- Soft nose of a steel stop bolt; a sliding table strikes it at the end of each stroke.
- Datum: front face of the bolt, on its axis.
- Seat in the bolt: 7 mm in diameter for the first 1.5 mm, then a wider groove, 7.6 mm in diameter, down to the floor at 3 mm.
- A knock brings up to 0.11 J while the pistons go on pushing with 281 N. Steel must never touch steel.
- The end position should stay repeatable, so the tip may not be spongy.
- Pushed in by hand, replaceable, no glue.
- Two shifts a day, oil mist. 4,000 a year.

Energy decides how far the tip stands out. In its seat I expect about 2,500 N/mm from TPU of 95 Shore A. Stopping 0.11 J against a 281 N push then takes 1,074 N and 0.43 mm of squeeze. I let it stand 0.8 mm proud, which keeps the bolt's steel rim away from the table with nearly half in hand. The stiffness is an estimate and needs a test. A softer grade would squeeze further and hold the end position less well.

The shank is 7.2 mm in a 7 mm seat, so it grips. At its foot a 7.6 mm bead, 1.4 mm long, springs into the groove and keeps the tip from being thrown out. Edges are broken by 0.5 mm, which helps the bead in and spares the striking face.

It is injection moulded, parted at the edge of the bead.

The part in build123d (millimetres):

```python
"""Stop tip.

Origin: foot of the bead, on the seat's floor, 3 mm behind the bolt's front face; z points to the striking face.
"""

from build123d import *

LEAD_IN = 0.5
MOULD_PLAY = 0.1  # the bead is this much shorter than its groove
PU_GRIP = 0.2  # polyurethane plugs are this much larger than their holes, and each has a barb or bead
TIP_D, TIP_PROUD = 7, 0.8  # polyurethane of 95 Shore A (E = 50 MPa): the hardest knock allowed squeezes it by 0.43
TIP_SEAT, TIP_BEAD_D, TIP_BEAD_L = 3, 7.6, 1.5  # the tip's bead springs into a groove at the seat's floor


def outline(corners, plane=Plane.XZ):
    """A sketch through the corners; on XZ they are (radius, z) of a turned piece."""
    with BuildSketch(plane) as sketch:
        Polygon(*corners, align=None)
    return sketch.sketch


r, bead, shoulder, top = (TIP_D + PU_GRIP) / 2, TIP_BEAD_D / 2, TIP_BEAD_L - MOULD_PLAY, TIP_SEAT + TIP_PROUD
with BuildPart() as tip:
    revolve(outline([(0, 0), (bead - LEAD_IN, 0), (bead, LEAD_IN), (bead, shoulder), (r, shoulder), (r, top - LEAD_IN), (r - LEAD_IN, top), (0, top)]), Axis.Z)

result = tip.part
```
